At the back of a round robot base, two 24 V contacts meet a charging dock. This part places and insulates them on the base's plastic drum.

Datum: the middle of the contact pair on the drum's surface, x across, z up.

- Drum: 505 mm diameter, upright axis.
- Contacts: two bars with round ends, 34 × 9 mm and 8 mm thick, at z = ±13.5. Their flat backs lie 2.5 mm outside the drum's surface at x = 0, and their faces must stand proud of this part.
- Each contact has an 8 mm boss at its centre, which passes into the drum, and M3 screws at x = ±10 that come from inside.
- M3 threads in the drum: (−50, 35), (0, 35), (50, 35) and (0, −35).
- The dock pushes the contacts inward at each docking.
- 150 a year, indoors; no budget for a mould.

The part has to fit a curved drum on one side and flat contacts on the other. Sintered PA12 gives both faces without a tool, and it insulates.

The plate is 136 × 80 mm with 14 mm corners, and about 3.2 mm thick, curved with the drum. Two pockets, 34.5 × 9.5 mm, have flat floors for the contacts. They are only 0.7 mm deep at the middle, so some 2.4 mm of nylon is left behind each bar to pass the dock's push to the drum. The contacts then stand about 7 mm proud, with 18 mm between them.

Holes of 8.5 mm clear the bosses, so the current goes through metal and no electrical joint relies on the plastic. The four mounting screws sit in 6.4 mm recesses with 1.6 mm left under the head at the screw's axis, which brings a button head about flush. At x = ±50 the drum slopes away under the flat seat, so the wall there runs from 0.9 to 2.2 mm, with the drum behind it. A shallow groove runs round near the edge, and a small round recess lies between the contacts.

The model, in CadQuery:

```python
"""Charging plate. The origin lies on the drum's axis: the brief's datum is at (0, 252.5, 122), and y points out of the drum there."""

import math
import cadquery as cq

BOND = 0.1  # play on the drum's diameter
CLEAR = {2: 2.4, 2.5: 2.9, 3: 3.4, 4: 4.5, 5: 5.5, 6: 6.6, 8: 9, 10: 11}  # clearance holes
BASE = 505
CHARGE_Z, CHARGE_PLATE, CHARGE_SCREWS = 122, (136, 80), ((-50, 35), (0, 35), (50, 35), (0, -35))
CHARGE_EYE = (8, 2)  # the round recess between the contacts, and the hole in it
CONTACT, CONTACT_Z, CONTACT_BOLTS, CONTACT_Y = (34, 9, 8), 13.5, 10, 255
TERMINAL_HOLE = 8.5


def on_charger(x, z, y=CONTACT_Y):
    return cq.Workplane(cq.Plane(origin=(x, y, CHARGE_Z + z), xDir=(1, 0, 0), normal=(0, 1, 0)))


def rounded_block(width, height, radius):
    return on_charger(0, 0, 0).rect(width, height).extrude(BASE).edges("|Y").fillet(radius)


def arc_strip(z, thick, high):
    return (
        cq.Workplane("XY", origin=(0, 0, z - high / 2))
        .circle(BASE / 2 + thick)
        .circle((BASE + BOND) / 2)
        .extrude(high)
    )


groove = (
    rounded_block(CHARGE_PLATE[0] - 3, CHARGE_PLATE[1] - 3, 12.5)
    .cut(rounded_block(CHARGE_PLATE[0] - 9, CHARGE_PLATE[1] - 9, 9.5))
    .cut(cq.Workplane("XY").cylinder(BASE, BASE / 2 + 2))
)

contacts = on_charger(0, 0).rarray(1, 2 * CONTACT_Z, 1, 2)
contact_bolts = on_charger(0, 0).rarray(2 * CONTACT_BOLTS, 2 * CONTACT_Z, 2, 2)

plate = (
    rounded_block(*CHARGE_PLATE, 14)
    .intersect(arc_strip(CHARGE_Z, 3.2, 100))
    .cut(groove)
    .cut(contacts.slot2D(CONTACT[0] + 0.5, CONTACT[1] + 0.5).extrude(5))
    .cut(contact_bolts.circle(CLEAR[3] / 2).extrude(-6))
    .cut(on_charger(0, 0).rarray(1, 2 * CONTACT_Z, 1, 2).circle(TERMINAL_HOLE / 2).extrude(-6))
    .cut(on_charger(0, 0).circle(CHARGE_EYE[0] / 2).extrude(5))
    .cut(on_charger(0, 0).circle(CHARGE_EYE[1] / 2).extrude(-6))
)

for x, z in CHARGE_SCREWS:
    seat = math.sqrt(BASE ** 2 / 4 - x * x) + 1.6
    plate = (
        plate
        .cut(on_charger(x, z, seat).circle(CLEAR[3] / 2).extrude(-4))
        .cut(on_charger(x, z, seat).circle(3.2).extrude(5))
    )

result = plate
```
